Please design the lower half of a carrying handle for a window robot. It sits on a pedestal and overhangs it to the rear. Heights are from the glass, y from the pedestal's axis, all in mm.

- Pedestal: flat top at z=91, 35 wide and 38 long. Four 2.9 mm screws come up through it at (±11.5,±10), and a cable at (0,−10).
- Handle cap: 122 x 43 with round ends, centred at y=−15.4. It meets your part at z=98, where it has a step 1.4 deep, 1.15 in from its edge. Its underside crests at z=103. Its screw bosses end at z=93 over the pedestal and at z=96 at (±9,−57), the latter for 2.2 mm screws.
- Button board under the cap: 16 wide, y=−3 to 42, its screws reaching down to z=93.
- Loads at y=−35.4: 150 N down on the cap, 95 N up on your part.

Hands are often wet. 60,000 a year.

The overhang is what can break. From the pedestal's rear edge at y=−19 to the load are 16.4 mm, so 150 N bends the handle with 2.5 N m.

A tray alone is only 7 mm deep. Six upright ribs, 1.4 mm at the root, therefore run across that edge and rise to the underside of the cap, which rests on them. With the 2 mm floor they make a section about 11 mm deep, stressed to roughly 10 MPa. PC-ABS is tougher than plain ABS and moulds almost as easily, so the part is injection moulded in it, parted at the seam.

A tongue 1.2 mm high enters the cap's step with 0.15 mm of play and keeps the seam flush. Four 3.2 mm holes pass the pedestal's screws into the cap, and an 8 mm hole passes the cable. At the tail, two wells sink the heads of the small screws, so the fingers don't feel them.

CAD program (OpenSCAD, mm):

```openscad
/* Handle base. */

$fn = 96;
eps = 0.01;

WALL = 2;
DRAFT = 1;
FINE_DRAFT = 0.6;  // ribs
CLEAR = 3.2;
SMALL_CLEAR = 2.5;
SMALL_HEAD_ROOM = 4.8;
HEIGHT = 105;
HANDLE_L = 122;
HANDLE_W = 43;
HANDLE_Y = -15.4;
HANDLE_Z = 91;
HANDLE_SEAM = 98;
HANDLE_SCREWS = [for (x = [-11.5, 11.5], y = [-10, 10]) [x, y]];
TAIL_SCREWS = [[-9, -57], [9, -57]];
TAIL_SEAT = 94;
WIRE_HOLE = [0, -10];
HANDLE_RIBS = [[6.2, -52, -4], [11.5, -52, -13.6], [16.3, -55, 22]];  // x, and y from end to end; they carry a hand's 150 N on the overhang
RIM = 1.2;  // height of the rim above the seam

// Centre of the circle through three points.
function centre(a, b, c) =
    let (d = 2 * (a.x * (b.y - c.y) + b.x * (c.y - a.y) + c.x * (a.y - b.y)))
    [(a * a * (b.y - c.y) + b * b * (c.y - a.y) + c * c * (a.y - b.y)) / d,
     (a * a * (c.x - b.x) + b * b * (a.x - c.x) + c * c * (b.x - a.x)) / d];

// Points of the counter-clockwise arc from a through b to c.
function arc(a, b, c, n = 24) =
    let (o = centre(a, b, c),
         r = norm(a - o),
         start = atan2(a.y - o.y, a.x - o.x),
         sweep = (atan2(c.y - o.y, c.x - o.x) - start + 360) % 360)
    [for (i = [0:n]) o + r * [cos(start + sweep * i / n), sin(start + sweep * i / n)]];

module at_ends() {
    run = HANDLE_L - HANDLE_W;
    for (y = [-run / 2, run / 2])
        translate([0, HANDLE_Y + y]) children();
}

// A half section of (distance from the centre line, z), run along both sides and round both ends.
module handle_form() {
    hull() at_ends() rotate_extrude() children();
}

// The space under the cap, open down to the handle's underside.
module cap_form(inset = 0) {
    r = HANDLE_W / 2 - 1.2 * inset;
    top = HEIGHT - inset;
    shoulder = HEIGHT - 2.2 - 0.7 * inset;
    handle_form() polygon(concat(
        [[0, HANDLE_Z], [r, HANDLE_Z], [r, HANDLE_SEAM]],
        arc([r - 0.06, shoulder - 2], [r - 0.6, shoulder - 0.7], [r - 1.9, shoulder]),
        // the last arc starts where the shoulder ends
        [for (i = [1:24]) arc([r - 1.9, shoulder], [(r + 1.1) / 2, top - 0.6], [3, top])[i]],
        [[0, top]]
    ));
}

// The base's form up to the seam, and straight on by rise.
module base_form(inset = 0, rise = 0) {
    r = HANDLE_W / 2 - 1.2 * inset;
    z = HANDLE_Z + inset;
    bend = 4 - inset;
    handle_form() polygon(concat(
        [[0, z]],
        arc([r - bend - 0.1, z], [r - 0.1 - 0.3 * bend, z + 0.28 * bend], [r - 0.1, z + 0.96 * bend]),
        [[r, HANDLE_SEAM]],
        rise > 0 ? [[r, HANDLE_SEAM + rise]] : [],
        [[0, HANDLE_SEAM + rise]]
    ));
}

module handle_rim(inset) {
    hull() at_ends() circle(HANDLE_W / 2 - inset);
}

// A rib that narrows on all four sides on its way up.
module rib(x, y0, y1) {
    size = [1.4, abs(y1 - y0)];
    h = HEIGHT - HANDLE_Z - WALL;
    taper = 2 * h * tan(FINE_DRAFT);
    translate([x, (y0 + y1) / 2, HANDLE_Z + WALL - eps])
        linear_extrude(h, scale = [1 - taper / size.x, 1 - taper / size.y])
            square(size, center = true);
}

module ribs() {
    intersection() {
        for (r = HANDLE_RIBS, side = [-1, 1])
            rib(side * r[0], r[1], r[2]);
        cap_form(WALL);  // the cap rests on them
    }
}

// Cups that sink a screw's head from the underside.
module well_cup() {
    h = TAIL_SEAT + WALL - HANDLE_Z;
    r = (SMALL_HEAD_ROOM + 3) / 2;
    translate([0, 0, HANDLE_Z + eps])
        cylinder(h = h - eps, r1 = r + h * tan(DRAFT), r2 = r);
}

module well_bore() {
    h = TAIL_SEAT - HANDLE_Z;
    r = SMALL_HEAD_ROOM / 2;
    translate([0, 0, HANDLE_Z - eps])
        cylinder(h = h + eps, r1 = r + (h + eps) * tan(DRAFT), r2 = r);
    translate([0, 0, TAIL_SEAT - eps])
        cylinder(h = WALL + 2 * eps, d = SMALL_CLEAR);
}

module floor_hole(d) {
    translate([0, 0, HANDLE_Z - eps])
        cylinder(h = WALL + 2 * eps, d = d);
}

difference() {
    union() {
        difference() {
            union() {
                base_form();
                translate([0, 0, HANDLE_SEAM - eps])
                    linear_extrude(RIM + eps) handle_rim(1.3);
            }
            base_form(WALL, RIM + eps);
        }
        ribs();
        for (spot = TAIL_SCREWS) translate(spot) well_cup();
    }
    for (spot = TAIL_SCREWS) translate(spot) well_bore();
    for (spot = HANDLE_SCREWS) translate(spot) floor_hole(CLEAR);
    translate(WIRE_HOLE) floor_hole(8);
}
```
